A cross rail at the rear of a kitchen hutch, between a microwave bay and the cupboard over it. It ties the sides, takes the screws of two back panels and catches the cupboard's floor when that sags.

Heights are from the rail's lower edge.
- Sides 704 mm apart, each with a connector bolt at 18 and an 8 mm dowel at 50, both 10 in front of the backs' plane.
- Each bolt needs a 15 mm cam, 24 from the side, with the bolt's axis 8 below the cam's face.
- Cupboard floor's underside at 76.5.
- Behind it, a 6 mm back ends at 38 and a 3 mm back starts at 39. Their 17 mm screws go in from the rear.
- The backs are in place when the cams are turned.
- Load: up to 75 N from the floor.
- Quantity: 5,000 a year.

The backs cover the rear face, so the cams must be turned from the front. With the bolt's axis 8 mm behind that face and 10 mm in front of the backs, the rail comes out 18 mm thick. The pockets are 12.5 deep and leave 5.5 mm.

It is 76 mm high, half a millimetre less than the room under the floor. The floor is located by its own fittings, and a rail that touched it could hold it off them. Once the floor settles, the rail is stiff on edge: 75 N bends it only about 0.2 mm.

Two rows of four pilots, 19 mm from the lower and upper edges, take the screws of the two backs well away from the seam. They are 2.5 mm across and 15 deep. The thinner back lets its screws in 14 mm, and 3 mm of board still covers the front. MDF suits it, routed from the front and drilled from the rear and both ends.

CAD program (FreeCAD, mm):

```python
"""Upper rear rail."""

import FreeCAD as App
import Part
from FreeCAD import Vector

SIDE = 22
HUTCH_W = 748
HUTCH_IN = HUTCH_W - 2 * SIDE
RAIL_H = 76
REAR_RAIL_T = 18  # keeps the bolts 10 in front of the backs
BACK_SCREW_X, BACK_SCREW_EDGE = (-270, -90, 90, 270), 19
PITCH = 32
CAM_EDGE = 24
CAM_DEPTH = 12.5
CAM_RAIL = 18
BOLT_BORE = 8
EDGE_DEPTH = 20
DOWEL_PUSH = 8
PILOT = 2.5
BACK_PILOT_DEPTH = 15
CAM_FITTING_D = 15  # cam diameter, and the hole in the board
CAM_FITTING_AXIS = 8.0  # bolt's axis below the board's face

BOLT_Y = CAM_FITTING_AXIS - REAR_RAIL_T
CAM_X = HUTCH_IN / 2 - CAM_EDGE

X = Vector(1, 0, 0)
Y = Vector(0, 1, 0)


def board(width, depth, height):
    return Part.makeBox(width, depth, height, Vector(-width / 2, -depth, 0))


# cams, from the front face
cams = [
    Part.makeCylinder(CAM_FITTING_D / 2, CAM_DEPTH, Vector(x, -REAR_RAIL_T, CAM_RAIL), Y)
    for x in (-CAM_X, CAM_X)
]

# bolt and dowel holes, from the left end
bolt = Part.makeCylinder(BOLT_BORE / 2, CAM_EDGE, Vector(-HUTCH_IN / 2, BOLT_Y, CAM_RAIL), X)
dowel = Part.makeCylinder(DOWEL_PUSH / 2, EDGE_DEPTH, Vector(-HUTCH_IN / 2, BOLT_Y, CAM_RAIL + PITCH), X)

# pilot holes for the screws of both backs, from the rear face
back_screws = [
    Part.makeCylinder(PILOT / 2, BACK_PILOT_DEPTH, Vector(x, 0, z), -Y)
    for z in (BACK_SCREW_EDGE, RAIL_H - BACK_SCREW_EDGE)
    for x in BACK_SCREW_X
]

holes = cams + [bolt, bolt.mirror(Vector(), X), dowel, dowel.mirror(Vector(), X)] + back_screws

result = board(HUTCH_IN, REAR_RAIL_T, RAIL_H).cut(holes).removeSplitter()
Part.show(result)
```
